Four of these carry the two rollers of a hand-cranked wax mill, one at each end of each shaft.
Datum: the inner face of the bearing block.
- Block bore: 34 mm, 28 mm long; the bush is to stay put without other fastening.
- Shaft journal: 27.9 mm, at about 12 turns a minute.
- A shaft shoulder of 35 mm, or a wave washer of 34.5 mm, pushes outward against the bush with about 100 N. The shoulder stands 2 mm inboard of the datum.
- A 3 mm oil hole in the block meets the bore 21 mm outboard of the datum, from above.
- Worst radial load, in a jam: 4 kN.
- Soapy water splashes the inboard end; the user oils by hand, and not always.
- Quantity: 4,000 a year.

Slow turning, occasional oil and splashes suit a plain phosphor-bronze bush. It is turned, with bore and outside cut in one chucking so that they run true.

The body is 34.08 mm, a 0.08 mm press fit as drawn, and the bore is 28 mm. The fit closes the bore a little, and the journal's 0.1 mm of play allows for that. A flange 42 mm across and 2 mm thick takes the end thrust and is wider than both the shoulder and the washer.

A closed groove, 4 mm wide and 0.8 mm deep, lies 21 mm from the flange's seat and spreads the oil round the journal; a 3 mm hole feeds it. That position keeps it toward the outer end, away from the water. The groove leaves 26 mm of bearing length, so the jam load gives 4000 / (28 x 26) = 5.5 MPa, modest for bronze.

CAD program (CadQuery, mm):

```python
"""Bush."""

import cadquery as cq

BLOCK_T = 24
LIP_T = 4
BUSH_D, FLANGE_D, FLANGE_T = 34, 42, 2
OIL_D = 3
OIL_DEPTH = 0.8
OIL_AT = 17
JOURNAL_D = 28
TIGHT = 0.08
BUSH_L = BLOCK_T + LIP_T

flange = cq.Workplane("XY").circle(FLANGE_D / 2).extrude(-FLANGE_T)

bush = (
    cq.Workplane("XY")
    .circle((BUSH_D + TIGHT) / 2)
    .extrude(BUSH_L)
    .faces(">Z")
    .edges()
    .chamfer(0.5)
    .union(flange)
    .faces(">Z")
    .workplane()
    .hole(JOURNAL_D)
)

oil_groove = (
    cq.Workplane("XY", origin=(0, 0, LIP_T + OIL_AT))
    .circle(JOURNAL_D / 2 + OIL_DEPTH)
    .extrude((OIL_D + 1) / 2, both=True)
)
oil_hole = (
    cq.Workplane("YZ", origin=(0, 0, LIP_T + OIL_AT))
    .circle(OIL_D / 2)
    .extrude(BUSH_D)
)

result = bush.cut(oil_groove).cut(oil_hole)
```
